The degree scale on a rotary table's rim needs a fixed mark to be read against.

- Rim: 62.5 mm radius, 360 ticks, each at least 3 mm long, starting at the level of the body's flat face.
- Body: two M3 threads in that face, 71 mm from the table's axis and 5 mm to either side of the reading line. The flat runs on to 84 mm.
- The rim turns past and must never be touched.
- At assembly the mark must move about half a degree either way, to set zero.
- Cap screws with 5.5 mm heads hold it.
- It is wiped often and wet with cutting oil.
- Volume 1,500 a year.

A flat plate on the body's face already lies level with the ticks, so no bend is needed. I laser cut it from 2 mm stainless 304, which needs no plating to stand cutting oil, and tumble it.

The tip is a right-angled point, 3 mm long. It stands at 63 mm radius, 0.5 from the rim, close enough to read against ticks 1.09 mm apart. Behind it the plate is 20 mm wide, and it ends 13 mm from the tip, well inside the flat.

Half a degree at the rim is 0.55 mm. The two screw holes are slots, 5 x 3.4 mm, long in the direction of the rim, which gives an M3 screw 1 mm either way. Two screws, 10 mm apart, keep the point from swivelling as they are tightened. At least 2.5 mm of metal is left round each slot.

The model, in CadQuery:

```python
"""Pointer. The origin is its tip, on the body's face and 63 mm from the table's axis; X points away from that axis."""

import cadquery as cq

POINTER_W = 20
POINTER_L = 13
POINTER_T = 2
POINTER_TIP = 3
POINTER_HOLE_X = 8
POINTER_PITCH = 10
POINTER_SLOT = (5, 3.4)
POINTER_OUTLINE = [(0, 0), (POINTER_TIP, -POINTER_TIP), (POINTER_TIP, -POINTER_W / 2), (POINTER_L, -POINTER_W / 2), (POINTER_L, POINTER_W / 2), (POINTER_TIP, POINTER_W / 2), (POINTER_TIP, POINTER_TIP)]

pointer = (
    cq.Workplane("XY")
    .polyline(POINTER_OUTLINE)
    .close()
    .pushPoints([(POINTER_HOLE_X, side * POINTER_PITCH / 2) for side in (-1, 1)])
    .slot2D(*POINTER_SLOT, angle=90)
    .extrude(POINTER_T)
)

result = pointer
```
